Each machine consists of two units with their own 230 V plugs, and each unit must show its electrical data permanently.
- One plate goes on a cabinet wall and one on a conveyor's side rail. Both are flat stainless sheet, 2 mm thick.
- Each sheet has two 3.1 mm holes, 108 mm apart on a level line.
- The flat field round the middle of the holes is 160 mm wide and 54 mm high.
- The plate is fitted from the front alone.
- The data need a clear area of at least 100 × 35 mm.
- The plate is wiped and hosed with cleaning agents, and hands brush past it.
- There is no load beyond that.
- 80 a year, both places together.

One blank serves both units, as the holes and the free field are the same; the data are not, since one unit draws 5.2 A and the other up to 6 A. It is laser cut from aluminium 5052-H32 and painted, since cleaning agents would stain bare aluminium.

Nothing is fitted from behind, so the plate is held by two 3 mm blind rivets. A short rivet of this size grips 3 mm at most. The sheet takes 2 mm of that, which leaves 1 mm for the plate.

The outline is 120 × 40 mm, inside the 160 × 54 mm field. The 3.1 mm holes lie on the middle line, 6 mm from each end, so a 6 mm rivet head keeps 3 mm of metal outside it. Between the heads 102 × 40 mm stays clear for the data. The corners are rounded by 2 mm so that they don't catch a cloth or a hand.

A bare blank would show no data, and one text for both would be wrong on one of the units. So 40 blanks a year are engraved "230 V ~ 50 Hz" and "5.2 A" for the cabinet, and 40 "230 V ~ 50 Hz" and "6 A" for the conveyor, in two lines of letters 8 mm high in the clear area. The letters are cut 0.3 mm deep before painting, which leaves 0.7 mm of metal under them. They are then filled flush with two-pack paint in a contrasting colour, so that wiping and hosing don't take them off. The finished plate thus keeps the shape of the blank, which is what the program builds.

CAD program (CadQuery, mm):

```python
"""Rating plate."""

import cadquery as cq

LIGHT = 1
RATING_SIZE = (120, 40)
RIVET_HOLE = 3.1
RIVET_INSET = 6
RATING_RIVETS = [(s * (RATING_SIZE[0] / 2 - RIVET_INSET), 0) for s in (-1, 1)]


def make_label(wide, high, thick=LIGHT, rivets=()):
    label = cq.Workplane("XY").rect(wide, high).extrude(thick).edges("|Z").fillet(2)
    if rivets:
        label = label.cut(cq.Workplane("XY").pushPoints(rivets).circle(RIVET_HOLE / 2).extrude(thick))
    return label


# The blank for both units; each one's data are engraved 0.3 deep, painted over and filled flush
result = make_label(*RATING_SIZE, LIGHT, RATING_RIVETS)
```
